- Users look through this window at a gel lit by 302 nm UV, with no face shield. It must stop the UV and stay clear to the eye.
- It lies against the rear of a flat steel frame in the cabinet door, behind a flap.
- Datum: the frame's centreline, and the top face of a steel channel that runs along the frame's lower edge and stands out behind it.
- Clear opening in the frame: 140 wide, from 0 to 75 mm above the datum.
- Four 3 mm studs stand 8.5 mm out of the frame's rear, at 85 mm either side of centre, 8 and 99 mm up.
- Frame outline: 184 wide, 107 high.
- Rooms are at 5 to 40 °C.
- Quantity: 500 a year.

Polycarbonate passes visible light but blocks 302 nm, so the users' safety doesn't hang on a coating that could be scratched off. But the UV that it absorbs slowly yellows plain polycarbonate, and the window must stay clear. The sheet is therefore a grade with a UV-absorbing layer on both faces, so that it can go in either way round. The layer slows the yellowing but doesn't end it: a pane that tints the view is replaced. The pane is 2 mm thick, routed and drilled with its protective film on.

At 184 x 107 mm it covers the whole frame. It laps the opening by 22 mm at each side and 32 mm above, and its lower edge stands on the channel, so no direct line passes round it to the user's eyes.

The four holes are 4.5 mm on 3 mm studs, 0.75 mm clear all round. Polycarbonate grows more than steel: over the 170 mm between studs and a 35 K range, the difference is 170 x 53e-6 x 35 = 0.3 mm. Close holes would load the studs and bow the pane. The hole centres lie 7 mm from the side edges and 8 mm from the top and bottom, which leaves at least 4.7 mm of plastic outside each hole. Corners have a 3 mm radius.

The model, in CadQuery:

```python
"""Viewing pane. Y = 0 lies 23 mm below the datum, the channel's top face."""

import cadquery as cq

M4_CLEAR = 4.5
PIVOT_UP = 8
BAR_H = 30
FRAME_W = 184
FRAME_Y = (PIVOT_UP + BAR_H / 2, 130)
PANE_T = 2
SIDES = (-1, 1)
PANE_STUDS = [(s * 85, y) for s in SIDES for y in (31, 122)]

t = PANE_T
hole = M4_CLEAR

result = (
    cq.Workplane("XY")
    .box(FRAME_W, FRAME_Y[1] - FRAME_Y[0], t, centered=(True, True, False))
    .edges("|Z")
    .fillet(3)
    .translate((0, sum(FRAME_Y) / 2, 0))
    .faces(">Z")
    .workplane(origin=(0, 0, 0))
    .pushPoints(PANE_STUDS)
    .hole(hole)
)
```
